- Six of these hold the end caps on a small air cylinder, 9,000 a year. The user's mounting screws share the same corners, so they must fix into this piece.
- Datum: the screw's seat in the cap, 3.2 mm below the cap's face. The seat's room is 7 mm across.
- From the seat: 7.3 mm of cap with a 5.7 mm hole, then an aluminium barrel threaded M5.5 x 0.5, 10 mm deep.
- M4 mounting screws enter from the cap's face and are tightened to 3 N m. They may not turn this piece.
- At some corners an M3 screw or a 2 mm hexagon key has to pass right through.
- Cap load: 113 N at 10 bar. Indoors, dry.

The piece has to be a screw and a nut at once, so it is a sleeve: M5.5 x 0.5 outside, M4 right through inside. At 9,000 a year I have it cold headed from 23MnB4 with its socket, the outer thread rolled, and the hole drilled and tapped.

The air load is small. The mounting screw decides the strength: 3 N m on M4 pulls with about 3 / (0.2 x 0.004) = 3,750 N. Between the outer thread's root and the M4 thread only about 6 mm² of steel remain, so the stress is about 600 MPa before any twist. That is why it is hardened to class 10.9, then zinc plated.

The 16 mm shank reaches 8.7 mm into the barrel. The head is 6.8 mm across and 3 mm high, just under the cap's face. Its 4 mm socket is 2 mm deep, which leaves 17 mm of M4 thread. High-strength locker keeps the sleeve still when a mounting screw turns.

The model, in build123d:

```python
"""Collar screw."""

from build123d import *

EDGE = 0.2
LEAD = 0.3
MOUNT_M = 4
COLLAR_M = 5.5  # tightened to 2.5 N m, with high-strength thread locker
COLLAR_D, COLLAR_L = 6.8, 3
COLLAR_SHANK = 16
COLLAR_KEY, COLLAR_KEY_L = 4, 2
UP = (Align.CENTER, Align.CENTER, Align.MIN)
DOWN = (Align.CENTER, Align.CENTER, Align.MAX)

with BuildPart() as screw:
    Cylinder(COLLAR_D / 2, COLLAR_L, align=UP)
    chamfer(screw.edges().sort_by(Axis.Z)[-1], EDGE)
    Cylinder(COLLAR_M / 2, COLLAR_SHANK, align=DOWN)
    chamfer(screw.edges().sort_by(Axis.Z)[0], LEAD)
    with BuildSketch(Plane.XY.offset(COLLAR_L)):
        RegularPolygon(COLLAR_KEY / 2, 6, major_radius=False)
    extrude(amount=-COLLAR_KEY_L, mode=Mode.SUBTRACT)
    Hole(MOUNT_M / 2)

result = screw.part
```
